A servo motor drives the screw of an electric cylinder through a toothed belt, at the same speed. This is the pulley on the motor's shaft. The datum is the shaft's shoulder, and distances run towards its free end.

- Shaft: 10.98 mm across and 23 mm long. A 4 × 4 × 16 key lies from 2 to 18 mm, with its top 7 mm from the axis.
- Belt: round teeth of 5 mm pitch, 9 mm wide, centred at 21 mm. It is slipped on from the free end.
- Driven pulley: 18 teeth, with a rim on the side away from the motor only.
- It enters the belt housing with the motor, through a 40 mm hole.
- Torque 0.85 N m, reversing, at up to 3,000 rpm; 100 N of belt pull.
- It must not creep along the shaft.
- Quantity: 500 a year.

Equal speed means 18 teeth here too. The pulley is turned from 6061-T6; the teeth are then milled and the keyway broached through.

The toothed face is 11 mm wide, 1 mm more than the belt on each side. There is one rim, 32 mm across and 1.5 mm thick, on the motor's side. The belt goes on over the open side, and the other pulley's rim stops it from walking back. The rim passes the 40 mm hole with 4 mm all round.

A 26 mm hub, 14 mm long, fills the distance to the shoulder. It has two M4 threads at right angles, one over the key and one over the shaft, to hold the pulley in place. The key takes the torque: 0.85 N m at 5.5 mm radius is 155 N. Under the tooth gaps about 4 mm of metal remains above the keyway.

CAD program (CadQuery, mm):

```python
"""Motor pulley."""

import math
import cadquery as cq

LEAD_IN = 0.5
EDGE = 0.3
PULLEY_TEETH = 18
PULLEY_D, GROOVE_DEPTH, GROOVE_W, TOOTH_TIP_R = 27.5, 2.2, 3.2, 0.4
FACE_W, RIM_D, RIM_T, HUB_D = 11, 32, 1.5, 26
SET_SCREW_AT = 9.5  # from the motor pulley's teeth
MOTOR_PULLEY = dict(bore=11, hub=14, key=4, in_hub=1.8)
BORE_EDGE = 0.2


def pulley_teeth():
    centre = PULLEY_D / 2 - GROOVE_DEPTH + GROOVE_W / 2
    return (
        cq.Workplane("XY")
        .circle(PULLEY_D / 2)
        .extrude(FACE_W)
        .polarArray(centre + 1, 180 / PULLEY_TEETH, 360, PULLEY_TEETH)
        .slot2D(2 + GROOVE_W, GROOVE_W)
        .cutBlind(FACE_W)
        .edges("|Z")
        .filter(lambda e: math.hypot(e.Center().x, e.Center().y) > PULLEY_D / 2 - 0.01 and abs(e.Center().y) > 0.01)
        .fillet(TOOTH_TIP_R)
    )


def pulley_blank(size):
    """Teeth from z = 0 up; the one rim and the hub below."""
    end = -RIM_T - size["hub"]
    bore_r, hub_r, rim_r, teeth_r = size["bore"] / 2, HUB_D / 2, RIM_D / 2, PULLEY_D / 2
    return (
        cq.Workplane("XZ")
        .polyline([
            (bore_r + BORE_EDGE, end),
            (hub_r - LEAD_IN, end),
            (hub_r, end + LEAD_IN),
            (hub_r, -RIM_T),
            (rim_r - EDGE, -RIM_T),
            (rim_r, -RIM_T + EDGE),
            (rim_r, -LEAD_IN),
            (rim_r - LEAD_IN, 0),
            (teeth_r, 0),
            (teeth_r, FACE_W - EDGE),
            (teeth_r - EDGE, FACE_W),
            (bore_r + BORE_EDGE, FACE_W),
            (bore_r, FACE_W - BORE_EDGE),
            (bore_r, end + BORE_EDGE),
        ])
        .close()
        .revolve(360, (0, 0, 0), (0, 1, 0))
    )


def pulley(size):
    around_teeth = cq.Workplane("XY").circle(RIM_D / 2).extrude(FACE_W).cut(pulley_teeth())
    keyway = cq.Workplane("XY").box(
        size["bore"] / 2 + size["in_hub"], size["key"], 4 * FACE_W, centered=(False, True, True)
    )
    return pulley_blank(size).cut(around_teeth).cut(keyway)


# one set screw on the key, one on the shaft
key_screw = cq.Workplane("YZ", origin=(0, 0, -SET_SCREW_AT)).circle(4 / 2).extrude(HUB_D)
shaft_screw = cq.Workplane("XZ", origin=(0, 0, -SET_SCREW_AT)).circle(4 / 2).extrude(-HUB_D)

result = pulley(MOTOR_PULLEY).cut(key_screw).cut(shaft_screw)
```
